High in a delivery robot, a second depth camera watches the floor ahead from behind a small window. It needs a stand on the cabinet's roof plate.

Datum: the roof's top face at its front edge, on the centre line; y runs rearward, z up.

- Camera: 90 x 25 x 25 mm, 72 g. The middle of its back is at y -8, z 35 mm, and it looks forward and 15 degrees down.
- Camera threads: two M3, 6 mm deep, at x ±22.5 mm, level with its middle.
- Roof threads: two M3 at x ±21.5, y 29.5 mm.
- In the way: a screw head 7.6 mm across and 2.2 mm high, at x 0, y 15 mm.
- Shock of 10 g, or 7 N.
- Screws are driven from above and from behind.
- 200 pieces a year; dry, indoors.

The camera's back lies 8 mm in front of the roof's edge, yet its foot screws are 29.5 mm behind it. I let the upright lean forward by the camera's own 15 degrees. One bend then sets both the reach and the viewing angle, with no wedge or second bracket.

The bend stands about 2 mm behind the roof's edge, so nearly the whole foot is supported. Foot and upright make 105 degrees. It is 2 mm 5052 aluminium, laser cut and bent, 56 mm wide to take both screw pairs.

A 9 mm hole in the foot drops over the screw head in the way, with 0.7 mm round it, so the foot lies flat on the roof. The upright ends 8 mm past the camera's holes. An upward shock bends it most at the foot screws: 7 N x 50 mm over 33 mm³, about 11 MPa. The aim depends on the bend angle, so that is the dimension to inspect.

CAD program (CadQuery, mm):

```python
"""Top camera bracket. Stands on the roof and leans forward, so that the camera looks down from close behind its window.
Drawn where it stands in the robot: the brief's datum, the roof's top face at its front edge, is at y = -153, z = 940."""

import math
import cadquery as cq

SIDES = (-1, 1)
CLEARANCE = {3: 3.4, 4: 4.5, 5: 5.5, 6: 6.6, 8: 9, 10: 10.5}
BRACKET_T = 2
CAMERA_PITCH = 45
CAMERA_FOOT = 29.5
LIDAR_PITCH = (43, 35)
ROOF_Z = 936
ROOF_T = 4
ROOF_TOP = ROOF_Z + ROOF_T
ROOF_FRONT, CAMERA_DIP = -153, 15
LEAN = math.radians(CAMERA_DIP)
TOP_CAMERA = cq.Plane((0, -161, 975), (1, 0, 0), (0, math.cos(LEAN), math.sin(LEAN)))  # middle of its back; it sees from 14 degrees up to 44 down, and the floor from 1 m ahead
CAMERA_FEET = [(s * LIDAR_PITCH[0] / 2, ROOF_FRONT + CAMERA_FOOT) for s in SIDES]
STAY_POST = (0, -138)

# the sheet's top edge, 8 above the camera's middle, and the corners of its bend
_, front_y, front_z = TOP_CAMERA.toWorldCoords((0, -8, 0)).toTuple()
_, back_y, back_z = TOP_CAMERA.toWorldCoords((0, -8, BRACKET_T)).toTuple()
foot_top = ROOF_TOP + BRACKET_T
foot_end = CAMERA_FEET[0][1] + 6
outer_knee = front_y + (front_z - ROOF_TOP) * math.tan(LEAN)
inner_knee = back_y + (back_z - foot_top) * math.tan(LEAN)

bracket = (
    cq.Workplane("YZ")
    .polyline([
        (foot_end, ROOF_TOP),
        (outer_knee, ROOF_TOP),
        (front_y, front_z),
        (back_y, back_z),
        (inner_knee, foot_top),
        (foot_end, foot_top),
    ])
    .close()
    .extrude(28, both=True)
    .edges(cq.selectors.NearestToPointSelector((0, inner_knee, foot_top)))
    .fillet(BRACKET_T)
    .edges(cq.selectors.NearestToPointSelector((0, outer_knee, ROOF_TOP)))
    .fillet(2 * BRACKET_T)
)

roof = cq.Workplane("XY", origin=(0, 0, ROOF_TOP))
bracket = bracket.cut(roof.pushPoints(CAMERA_FEET).circle(CLEARANCE[3] / 2).extrude(BRACKET_T))
bracket = bracket.cut(roof.pushPoints([STAY_POST]).circle(9 / 2).extrude(BRACKET_T))  # clear of the screw head in the way
bracket = bracket.cut(
    cq.Workplane(TOP_CAMERA)
    .pushPoints([(s * CAMERA_PITCH / 2, 0) for s in SIDES])
    .circle(CLEARANCE[3] / 2)
    .extrude(BRACKET_T)
)

result = bracket
```
